- Closes the lower end of an upright steel tube that carries a machine's operating console.
- The tube is 48.3 mm outside with a 6 mm wall, cut square.
- A steel fork holds the tube. Its two flat cheeks are 48.3 mm apart, lie against the tube left and right, and reach 28 mm below the cut end. The tube goes in between them from the front, after painting, so nothing may stand out past it there.
- Cables enter the tube through a 22 mm hole in its side, whose axis is 18 mm above the cut end. They must not be touched or pinched by the cap.
- It carries no load except a knock from a thigh or a broom handle, as the cut end hangs 810 mm above the floor.
- It never has to come off again, and is painted together with the tube.
- 300 a year.

Since the cap never comes off, I weld it on. It is a plain disc of S235, the tube's own kind of steel, laser-cut from 3 mm plate. Three millimetres take a knock and don't burn through at the edge.

The disc is 46.3 mm across, 1 mm smaller than the tube all round. That leaves a step for the weld bead, so it hardly stands out past the tube. What does stand out is ground flush with the tube before painting, or the tube won't go in between the fork's cheeks. The disc still covers 5 mm of the 6 mm wall.

It lies against the tube's end and not inside it, so the cable hole, whose lower edge is 7 mm up, stays free. A plastic plug would be cheaper to fit, but couldn't go through the paint oven with the tube.

The part in FreeCAD (millimetres):

```python
"""Post cap, drawn at its place in the machine: z = 0 is the floor, the tube's axis is at POST_AT, and the disc hangs below the tube's cut end at z = 810."""

import FreeCAD as App
import Part
from FreeCAD import Vector

Z = Vector(0, 0, 1)

POST_AT = (668, -890)
POST_D = 48.3
POST_Z = (810, 1545)

result = Part.makeCylinder((POST_D - 2) / 2, 3, Vector(*POST_AT, POST_Z[0]), -Z)
Part.show(result)
```
